- One sheet of the fixed field pack in a generator's exciter. The pack is 55 mm long and has twelve poles.
- All sizes are about the machine's axis.
- Rotor inside the pack: 190 mm across, with a 1 mm air gap.
- Rear bracket: locates the pack's rim in a 298.1 mm recess. Four M8 screws run through the whole pack on a 280 mm circle, on the diagonals.
- Coils: one round each pole, 25 mm high along the radius and 12.5 mm thick on each side, over 0.3 mm of insulation. They carry steady direct current.
- Self-start: the generator has no battery. After a stop, the pack must keep enough magnetism to start the regulator, estimated at 7 ampere-turns a pole.
- Damp outdoor air passes over it.
- 26,400 sheets a year.

The pack has to stay slightly magnetic, which is the opposite of what electrical steel is made for. Low-carbon DC01, stamped and not annealed, should keep 9 to 14 ampere-turns a pole against the 7 needed. That estimate is to be tested. DC01 has no coating of its own and would rust in the damp air, so the stacked pack is painted before it is wound, except on the rim where it enters the bracket's recess.

The field is steady, so eddy currents matter little and the sheet can be thick: 22 sheets of 2.5 mm make the 55 mm. At 26,400 a year a die pays. Its last station cuts the bore and rim together, which keeps the 192 mm bore true to the 298 mm rim and the air gap even.

Poles are 25 mm wide, with 38 mm shoes that spread the flux and keep the coils from slipping inward. The yoke is 18 mm deep. It carries half a pole's flux each way, for which 12.5 mm would equal the pole's own density.

The 9 mm screw holes would narrow the yoke, so one pole stands on each diagonal and each hole lies behind it, where the yoke carries little flux.

The model, in CadQuery:

```python
"""Exciter stator lamination. Of low-carbon sheet, not annealed after stamping. By an estimate still to be tested, it keeps 9 to 14 ampere-turns a pole, where 7 start the regulator and no load takes 90:
with the field open, 25 to 65 V stay on the terminals."""

import cadquery as cq

CLEAR = {3: 3.4, 4: 4.5, 5: 5.5, 6: 6.6, 8: 9, 10: 11, 12: 13.5, 16: 16.5}
EXCITER_D = 298
EXCITER_BORE = 192
EXCITER_PCD = 280
EXCITER_POLES, EXCITER_YOKE_R, EXCITER_POLE_W, EXCITER_SHOE_W, EXCITER_SHOE_R = 12, 131, 25, 38, 101
EXCITER_SHEET_T = 2.5  # the field is steady, so its laminations may be thick
FIRST_POLE_ANGLE = 105  # each screw hole lies behind a pole, where the yoke carries little flux

pole_l = EXCITER_YOKE_R - EXCITER_SHOE_R + 2

yoke = cq.Workplane("XY").circle(EXCITER_D / 2).circle(EXCITER_YOKE_R).extrude(EXCITER_SHEET_T)
poles = (
    cq.Workplane("XY")
    .polarArray(EXCITER_SHOE_R + pole_l / 2, FIRST_POLE_ANGLE, 360, EXCITER_POLES)
    .rect(pole_l, EXCITER_POLE_W)
    .extrude(EXCITER_SHEET_T)
)
shoes = (
    cq.Workplane("XY")
    .polarArray(EXCITER_SHOE_R - 10 / 2, FIRST_POLE_ANGLE, 360, EXCITER_POLES)
    .rect(10, EXCITER_SHOE_W)
    .extrude(EXCITER_SHEET_T)
)
bore = cq.Workplane("XY").circle(EXCITER_BORE / 2).extrude(EXCITER_SHEET_T)
screw_holes = (
    cq.Workplane("XY")
    .polarArray(EXCITER_PCD / 2, 45, 360, 4)
    .circle(CLEAR[8] / 2)
    .extrude(EXCITER_SHEET_T)
)

result = yoke.union(poles).union(shoes).cut(bore).cut(screw_holes)
```
